The hinge of a guided cart's sprung wheel arm hangs under a 2.5 mm steel deck whose underside is 55 mm above the hinge axis. The part wanted here holds two flanged bronze bushes, 12 mm inside, 16 mm outside and 12 mm long with 1.5 mm flanges, and sits inside a fork 38 mm wide. The tyre, 130 mm away along the arm, can push sideways with 102 N, and the axis must stay square to travel within 0.2°. The floor is 40 mm below the axis and 20 mm of clearance must remain. The deck can be drilled to suit, and the module must unbolt for service. Yearly need: 300.

Keeping the axis square governs this part, so I want the bore and the mounting face cut from one solid piece. A welded bracket would need machining anyway. I mill it from 6061-T6 bar, 44 × 69 × 34.5 mm. With both flanges on, the width is 37.5 mm, which leaves 0.5 mm of side play in the fork.

The 16 mm bore is reamed right through from one side, so the bushes line up. The side push makes 13 N m; across bush centres 22.5 mm apart that gives about 590 N on each bush, or 4.1 MPa.

The top has four M6 threads on 28 × 20 mm, 16 mm deep because the metal is soft. Two 3.98 mm holes, 28 mm apart, hold pressed locating pins; 0.05 mm of play over that distance turns the block only 0.1°. The underside is 14 mm below the axis, with its corners rounded, leaving 6 mm under the bore and 26 mm to the floor.

The part in CadQuery (millimetres):

```python
"""Pivot block."""

import math
import cadquery as cq

CASTOR_H = 95
UNDER_Z = CASTOR_H
PIVOT_Z = 40
LEAD_IN = 0.5
BUSH_D = 16
BLOCK_L, BLOCK_W, BLOCK_UNDER, BLOCK_TOP = 44, 34.5, 14, UNDER_Z - PIVOT_Z
BLOCK_BOLTS, BLOCK_DOWELS, BLOCK_THREAD = [(x, y) for x in (-14, 14) for y in (-10, 10)], (-14, 14), 16
DOWEL_HOLE = 3.98
DOWEL_DEPTH = 7


def blind(d, drill, depth, drilled):
    """A tapped or reamed hole down from Y = 0, in a drilled one with its point."""
    core = drill / 2
    return (
        cq.Workplane("XY")
        .polyline([(0, 0), (d / 2, 0), (d / 2, -depth), (core, -depth), (core, -drilled), (0, -drilled - core * math.tan(math.radians(31)))])
        .close()
        .revolve(360, (0, 0, 0), (0, 1, 0))
    )


def make_pivot_block():
    """The bush bore runs along Z; +Y is up against the deck."""
    part = (
        cq.Workplane("XY", origin=(0, -BLOCK_UNDER, 0))
        .box(BLOCK_L, BLOCK_UNDER + BLOCK_TOP, BLOCK_W, centered=(True, False, True))
        .edges("|Z and <Y")
        .fillet(BLOCK_UNDER)
        .faces(">Z")
        .workplane(origin=(0, 0, 0))
        .hole(BUSH_D)
        .edges("%CIRCLE")
        .edges(cq.selectors.RadiusNthSelector(0))
        .chamfer(LEAD_IN)
    )
    bolt_hole = blind(6, 5, BLOCK_THREAD, BLOCK_THREAD + 3)
    for x, z in BLOCK_BOLTS:
        part = part.cut(bolt_hole.translate((x, BLOCK_TOP, z)))
    dowel_hole = blind(DOWEL_HOLE, 3.8, DOWEL_DEPTH, DOWEL_DEPTH + 1)
    for x in BLOCK_DOWELS:
        part = part.cut(dowel_hole.translate((x, BLOCK_TOP, 0)))
    return part


result = make_pivot_block()
```
